One gear is to serve three axles of a toy robot: the driven axle in each foot, and the visor's. All three are 2 mm knurled steel, whose knurl bites about 0.2 mm into its seat, and the gear must turn with them.

- Teeth: module 0.5, 20°. The mating pinions have a profile shift of +0.3.
- Foot: a 10-tooth pinion with its axis 11.5 mm away, turning 3.6 times as fast. Measured along the axle from the foot's middle plane, its teeth run from −0.1 to 4.4 mm. Another wheel ends at −0.1 and the case's wall begins at 5.0. The case leaves a radius of 9.6 mm.
- Visor: a 12-tooth pinion, 4 mm wide, 12 mm away.
- Greatest tooth load: 19 N, with the visor held.
- 180,000 a year.

Both pairs ask for the same wheel: 3.6 × 10 = 36 teeth, which also gives centres of 11.5 and 12 mm. A shift of −0.3 answers the pinions' +0.3. The gear is then 18.6 mm across its tips and clears the foot's case.

It is moulded in acetal, for quiet running and low wear. The 4 mm width fits between the foot's other wheel and the wall. The shift and the backlash leave a tooth 0.82 mm thick at its root, 0.99 mm below the load at its tip, which is a form factor of 0.82² / (6 × 0.99 × 0.5) = 0.23. At 19 N a tooth sees about 19 / (4 × 0.5 × 0.23) = 41 MPa, against acetal's yield of about 65 MPa.

The roots have a radius of 0.15 mm, since acetal cracks first at a sharp corner. A radius of 0.03 mm, which is as good as sharp, would let the stress there peak at about 1.7 × 41 = 70 MPa, past the yield. With 0.15 mm it peaks at about 1.4 × 41 = 57 MPa, and the pinions' tips, which stay 0.175 mm off the root, still clear it.

A solid disc 4 mm thick would sink and pull the teeth out of round. A ring-shaped recess in one face leaves a 2 mm web, a hub wall of about 1.6 mm and a rim of at least 1.2 mm under the teeth, so the sections cool more alike. The bore is 1.95 mm and full length, and the axle's knurl bites into it.

The part in build123d (millimetres):

```python
"""Axle gear. z = 0 is its plain face, which stands 0.6 mm from the foot's middle plane; the recess faces the case's wall."""

import math
from build123d import *

BORE_DRAFT = 0.6
GRIP = 0.05
MODULE = 0.5
WHEEL = 36
SHIFT, BACKLASH = 0.3, 0.1
GEAR_B = 4
PIN_D = 2
TOOTH_COVE = 0.15  # radius in the roots of the teeth, under the pinions' tips


def tan(degrees):
    return math.tan(math.radians(degrees))


def polar(radius, degrees, centre=(0, 0)):
    return centre[0] + radius * math.cos(math.radians(degrees)), centre[1] + radius * math.sin(math.radians(degrees))


def turned(profile, axis="Z", arc=360):
    """A solid of revolution from (along, radius) points; 180 degrees about X or Y gives its half above XY. A list among the points is a smooth run."""
    spot = {"X": lambda a, r: Vector(a, r, 0), "Y": lambda a, r: Vector(-r, a, 0), "Z": lambda a, r: Vector(r, 0, a)}[axis]
    runs = [[spot(*p) for p in item] if isinstance(item, list) else [spot(*item)] for item in profile]
    edges = [Edge.make_spline(run) for run in runs if len(run) > 1]
    edges += [Edge.make_line(a[-1], b[0]) for a, b in zip(runs, [*runs[1:], runs[0]]) if (a[-1] - b[0]).length > 1e-6]
    return Solid.revolve(Face(Wire(edges)), arc, {"X": Axis.X, "Y": Axis.Y, "Z": Axis.Z}[axis])


def gear_face(teeth, shift):
    """Involute teeth of 20 degrees, with a tooth on +X."""
    pitch = MODULE * teeth / 2
    base, root, tip = pitch * math.cos(math.radians(20)), pitch - MODULE * (1.25 - shift), pitch + MODULE * (0.9 + shift)
    involute = lambda r: math.sqrt((r / base) ** 2 - 1) - math.acos(base / r)
    half = lambda r: math.degrees((MODULE * (math.pi / 2 + 2 * shift * tan(20)) - BACKLASH / 2) / (2 * pitch) + involute(pitch) - involute(max(r, base)))
    radii = [root, (root + tip) / 2, tip]
    edges = []
    for turn in (k * 360 / teeth for k in range(teeth)):
        up, down = ([polar(r, turn + way * half(r)) for r in radii[::-way]] for way in (-1, 1))
        edges += [Edge.make_three_point_arc(*up), Edge.make_line(up[-1], down[0]), Edge.make_three_point_arc(*down),
                  Edge.make_line(down[-1], polar(root, turn + 360 / teeth - half(root)))]
    return Face(Wire(edges))


def cut(*shapes):
    add(shapes, mode=Mode.SUBTRACT)


def teeth(count, shift, z0, z1):
    extrude(gear_face(count, shift).moved(Pos(0, 0, z0)), z1 - z0, dir=(0, 0, 1))


def bore(at, d, z0, z1, draft=BORE_DRAFT, lead=0.3):
    """A cored hole, d across behind its lead-in at z0."""
    way = math.copysign(1, z1 - z0)
    cut(turned([(z0, 0), (z0, d / 2 + lead), (z0 + way * lead, d / 2), (z1, d / 2 - abs(z1 - z0) * tan(draft)), (z1, 0)]).moved(Pos(*at)))


with BuildPart() as part:
    teeth(WHEEL, -SHIFT, 0, GEAR_B)
    fillet(part.edges().filter_by(Axis.Z).filter_by(lambda edge: math.hypot(edge.center().X, edge.center().Y) < MODULE * WHEEL / 2), TOOTH_COVE)
    cut(turned([(GEAR_B, 2.6), (2, 3), (2, 6.6), (GEAR_B, 7)]))
    bore((0, 0), PIN_D - GRIP, 0, GEAR_B, 0, 0.2)

result = part.part
```
